- The base of a mower's rear electrical box. Most of the electrics mount on it, and a lid and a rear cover close it.
- Datum: centreline, front face, underside.
- In front it bolts to two flat bars with M8 at ±205 mm, 15 and 99 mm up.
- It carries two batteries (together 196 × 151 × 95 mm, 7 kg), a motor driver and a contactor on the floor, and a breaker, a fuse, a receiver and a control board on the front wall, with a regulator outside it. The full box weighs 14 kg; bumps reach 3 g.
- The lid screws on from the sides with M5: 13 mm up at 60 and 145 mm back, and 135 mm up at 13 mm back. The cover takes M5 at 0 and ±200 mm, 13 mm up.
- Cables enter through two 44 mm grommets in front at ±192 mm, 141 mm up.
- Tracks leave 700 mm of width. Rain. 300 a year.

With the lid and cover off, everything should be open from above, behind and both sides, so the tray is only a floor and a front wall. It is one piece of 1.5 mm DC01, laser-cut and folded, with no tooling to buy.

The floor is 466 × 179 mm, which takes the batteries beside the driver. The wall is 176.5 mm high. Lips 22 mm wide stiffen the floor's sides and rear and the wall's sides, and give the lid and cover something to screw to. The wall's top turns back 16 mm as a level seat for the lid's foam seal. The wall is folded last, after the lips.

Sheet this thin holds no thread, so the screw holes are sized for clinch nuts. Two 5 mm holes in the floor let water out.

CAD program (build123d, mm):

```python
"""Box tray. It is drawn in its place on the mower: centreline at x = 0, front face at y = 425 looking to -y, underside at z = 250."""

import math
from build123d import *

SIDES = (-1, 1)  # right, left
CLEAR = {3: 3.4, 4: 4.5, 5: 5.5, 6: 6.6, 8: 9, 10: 11, 12: 13.5}  # clearance holes
CLINCH = {4: (5.4, 7.9), 5: (6.4, 8.7)}  # shank, body
SHEET = 1.5  # thickness
FRAME_REAR = 425
VENT_HOLE = 5
BAR_Z = (265, 349)
BOX_X, BOX_REAR, BOX_BOTTOM, BOX_TOP, BOX_LIP, BOX_BOLT_X = 233, 604, 250, 430, 22, 205
WALL_RETURN = 16
GASKET_FITTED = 2
COVER_SCREW_IN = 13
LID_SCREWS = ((485, BOX_BOTTOM + 13), (570, BOX_BOTTOM + 13), (FRAME_REAR + 13, 385))
COVER_SCREWS = [(x, z) for z in (BOX_BOTTOM + COVER_SCREW_IN, BOX_TOP - COVER_SCREW_IN) for x in (-200, 0, 200)]
GROMMET_X = 192
GROMMET_Z = 391
GROMMET_HOLE = 44
DRAINS = ((20, 445), (20, 590))
BATTERY = (98, 151, 95)
BATTERY_X = -102
BATTERY_Y = 518
STRAP_SCREWS = [(BATTERY_X + s * (BATTERY[0] + 14), BATTERY_Y) for s in SIDES]
DRIVER_AT, DRIVER_HOLES, CONTACTOR_AT, CONTACTOR_HOLES = (145, 528), (110, 112), (48, 530), 62
BREAKER_AT, BREAKER_HOLES, MAIN_FUSE_AT, MAIN_FUSE_HOLES, RECEIVER_AT, RECEIVER_HOLES = (-112, 398), 84, (-12, 398), 62, (105, 404), 58
REGULATOR_AT = (-85, 307)
REGULATOR_HOLES = 216
BOARD_AT = (100, 340)
BOARD_SCREWS = [(u, v) for u in (-60, 0, 60) for v in (-40, 40)]
BOARD_POSTS = [(BOARD_AT[0] + u, BOARD_AT[1] + v) for u, v in BOARD_SCREWS]


def at_y(y):
    return Plane.XZ.offset(-y)


def at_z(z):
    return Plane.XY.offset(z)


def grid(centre, pitch):
    return [(centre[0] + a * pitch[0] / 2, centre[1] + b * pitch[1] / 2) for a in SIDES for b in SIDES]


def flipped(points):
    return [(-x, y, z) for x, y, z in points]


def holes(plane, points, diameter, reach=15):
    """Holes through the part in hand, reaching to both sides of a plane."""
    discs = [plane * Face(Wire.make_circle(diameter / 2, Plane((u, v, 0)))) for u, v in points]
    extrude(discs, amount=reach, both=True, mode=Mode.SUBTRACT)


def normal_of(corners):
    return sum((Vector(a).cross(Vector(b)) for a, b in zip(corners, [*corners[1:], corners[0]])), Vector()).normalized()


def folded(facets, thickness, out, beside=(), radius=None, vents=()):
    """Sheet metal. A facet lists corners on the outside face; the first one looks toward out, and each later one is a flange
    bent from the first facet that shares an edge with it. Other shared edges, also with the facets beside, are corner seams."""
    radius, count = radius or thickness, len(facets)
    facets = [[Vector(p) for p in f] for f in (*facets, *beside)]
    edges = lambda f: [tuple(tuple(round(v, 3) for v in p) for p in e) for e in zip(f, f[1:] + f[:1])]
    if normal_of(facets[0]).dot(Vector(out)) < 0:
        facets[0].reverse()
    for i in range(1, len(facets)):
        if any(e in edges(f) for f in facets[:i] for e in edges(facets[i])):
            facets[i].reverse()
    normals = [normal_of(f) for f in facets]
    owner = {e: i for i, f in enumerate(facets) for e in edges(f)}
    parent = {i: min(owner.get(e[::-1], i) for e in edges(facets[i])) for i in range(1, count)}
    solids, spans = [], {}
    for i, (corners, normal) in enumerate(zip(facets[:count], normals)):
        lines = []
        for a, b, e in zip(corners, corners[1:] + corners[:1], edges(corners)):
            along, j, back, angle = (b - a).normalized(), owner.get(e[::-1]), 0, 0
            bend = j is not None and (parent.get(i) == j or parent.get(j) == i)
            if j is not None:
                angle = math.atan2(normal.cross(normals[j]).dot(along), normal.dot(normals[j]))
                back = (radius * bend + thickness * (angle > 0)) * math.tan(abs(angle) / 2) + 0.1 * (not bend)
            lines.append((a + normal.cross(along) * back, along, j if bend else None, angle))
        trimmed = [p + u * ((q - p).cross(v).dot(normal) / u.cross(v).dot(normal)) for (p, u, *_), (q, v, *_) in zip(lines[-1:] + lines, lines)]
        for k, (_, along, j, angle) in enumerate(lines):
            if j is not None:
                spans[i, j] = (trimmed[k], trimmed[(k + 1) % len(lines)], along, angle)
        solids.append(Solid.extrude(Face(Wire.make_polygon(trimmed)), normal * -thickness))
    for child, i in parent.items():
        (a, b, along, angle), (d, c, *_), normal = spans[i, child], spans[child, i], normals[i]
        others = [p for (k, j), span in spans.items() if k == i and j != child for p in span[:2]]
        relief = lambda p: thickness * any((p - q).length < 0.01 for q in others)  # a relief where two bends meet
        a, b = a + along * max((c - a).dot(along), relief(a)), b + along * min((d - b).dot(along), -relief(b))
        centre = a + normal * (-radius - thickness if angle > 0 else radius)
        section = Face(Wire.make_polygon([a, b, b - normal * thickness, a - normal * thickness]))
        solids.append(Solid.revolve(section, abs(math.degrees(angle)), Axis(centre, along * math.copysign(1, angle))))
    return solids[0].fuse(*solids[1:], tol=1e-5).clean().solid()


def section_along_y(points, y0, y1):
    """The facets of a section of (x, z) that runs from y0 to y1."""
    return [[(a[0], y0, a[1]), (b[0], y0, b[1]), (b[0], y1, b[1]), (a[0], y1, a[1])] for a, b in zip(points, points[1:])]


pair_of = lambda at, pitch: [(at[0] + s * pitch / 2, at[1]) for s in SIDES]
FLOOR_SCREWS = grid(DRIVER_AT, DRIVER_HOLES) + [(CONTACTOR_AT[0], CONTACTOR_AT[1] + s * CONTACTOR_HOLES / 2) for s in SIDES]
WALL_SCREWS = pair_of(BREAKER_AT, BREAKER_HOLES) + pair_of(MAIN_FUSE_AT, MAIN_FUSE_HOLES) + pair_of(RECEIVER_AT, RECEIVER_HOLES)
REGULATOR_SCREWS = pair_of(REGULATOR_AT, REGULATOR_HOLES)
BOX_BOLTS = [(s * BOX_BOLT_X, z) for s in SIDES for z in BAR_Z]
WALL_TOP = BOX_TOP - SHEET - GASKET_FITTED

front, rear, low, high, lip = FRAME_REAR, BOX_REAR, BOX_BOTTOM, WALL_TOP, BOX_BOTTOM + BOX_LIP
side_lip = lambda x: [(x, front, low), (x, rear, low), (x, rear, lip), (x, front + BOX_LIP + 4, lip)]
wall_lip = lambda x: [(x, front, low), (x, front, high - 4), (x, front + BOX_LIP, high - 4), (x, front + BOX_LIP, lip + 4)]
half = [(BOX_X, front, low), (BOX_X, front, high - 4), (BOX_X - 4, front, high - 4), (BOX_X - 4, front, high)]
wall = half + flipped(half)[::-1]
with BuildPart() as p:
    add(folded([*section_along_y([(-BOX_X, low), (BOX_X, low)], front, rear), wall, [(-BOX_X, rear, low), (BOX_X, rear, low), (BOX_X, rear, lip), (-BOX_X, rear, lip)],
                *(f(s * BOX_X) for f in (side_lip, wall_lip) for s in SIDES), *section_along_y([(4 - BOX_X, high), (BOX_X - 4, high)], front, front + WALL_RETURN)], SHEET, (0, 0, -1)))
    holes(at_y(front), BOX_BOLTS, CLEAR[8], 3)
    holes(at_y(front), [(s * GROMMET_X, GROMMET_Z) for s in SIDES], GROMMET_HOLE, 3)
    holes(at_y(front), WALL_SCREWS + REGULATOR_SCREWS, CLINCH[4][0], 3)
    holes(at_y(front), BOARD_POSTS, 4.2, 3)
    holes(at_z(low), FLOOR_SCREWS, CLINCH[4][0], 3)
    holes(at_z(low), STRAP_SCREWS, CLINCH[5][0], 3)
    holes(at_z(low), DRAINS, VENT_HOLE, 3)
    holes(Plane.YZ, LID_SCREWS, CLINCH[5][0], BOX_X + 1)
    holes(at_y(rear), COVER_SCREWS[:3], CLINCH[5][0], 3)

result = p.part
```
